In a pipe cutter, the cutting wheel needs a carrier that gives a little under spring force and then becomes rigid. Distances are from the wheel's axis, positive away from the tube.

1. Wheel: 20 mm across, hub 13 mm across and 9.4 mm wide, on an axle with a 5.99 mm shank. The axle is pushed out sideways by hand; its head and its sprung ball bear just outside planes 6.75 mm either side of the middle.
2. Pocket in the slide: 13.53 mm along the axle by 9.03 mm, corners relieved, floor at 22.5 mm.
3. Travel 2.5 mm, ending on that floor. A 3 mm cross pin at 14.4 mm limits the forward end.
4. A spring, 7.5 mm outside, pushes on the rear face with 21 to 27 N.
5. The wheel must sink 2 mm into tube without the carrier touching it.
6. Cutting force 1,000 N; 50,000 a year.

Seen along one direction the fork is a single outline, so it can be pressed from powder and sintered. I choose stainless steel for wet sites. The four sides are then ground to 13.5 x 9 mm, leaving 0.03 mm of play, because any twist here steers the cut.

The fork gap is 9.55 mm, 0.15 mm more than the hub, and the cheeks are 2 mm thick. Under 1,000 N the axle presses on 2 x 6 x 2 mm, about 42 MPa. Both cheeks are drilled and reamed together so that the axle stays square. A groove in the fork's root clears the wheel's edge.

The nose ends 5 mm ahead of the axis and its corners lie 6.7 mm out, so the wheel's edge stands more than 3 mm beyond them. The rear face is at 20 mm, which leaves the 2.5 mm of travel. It seats flat, so the cross pin, pressed into a 2.98 mm hole, carries only the spring.

CAD program (CadQuery, mm):

```python
"""Wheel holder."""

import cadquery as cq

PRESS = 0.02  # by which the cross pin's hole is under the pin's nominal size
PIN_D = 3
CROSS_PIN_X = 14.4
WHEEL_D, HUB_D = 20, 13
HOLDER_NOSE, HOLDER_H = -5, 9
HOLDER_END = 20
HOLDER_W = 13.5
FORK_GAP = 9.55
AXLE_D = 6


def holder_blank(stock=0):
    half = [(HOLDER_END, HOLDER_W / 2 + stock), (HOLDER_NOSE, HOLDER_W / 2 + stock), (HOLDER_NOSE, FORK_GAP / 2),
            (HUB_D / 2 + 0.6, FORK_GAP / 2), (HUB_D / 2 + 0.6, 1.6), (WHEEL_D / 2 + 0.6, 1)]
    plan = half + [(x, -z) for x, z in reversed(half)]
    return (
        cq.Workplane("XZ")
        .polyline(plan).close()
        .extrude(HOLDER_H / 2 + stock, both=True)
        .edges("|Y").fillet(0.5)
    )


axle_hole = cq.Workplane("XY").circle(AXLE_D / 2).extrude(HOLDER_W, both=True)
pin_hole = (
    cq.Workplane("XY")
    .center(CROSS_PIN_X, 0)
    .circle((PIN_D - PRESS) / 2)
    .extrude(HOLDER_W, both=True)
)

holder = holder_blank().cut(axle_hole).cut(pin_hole)

result = holder
```
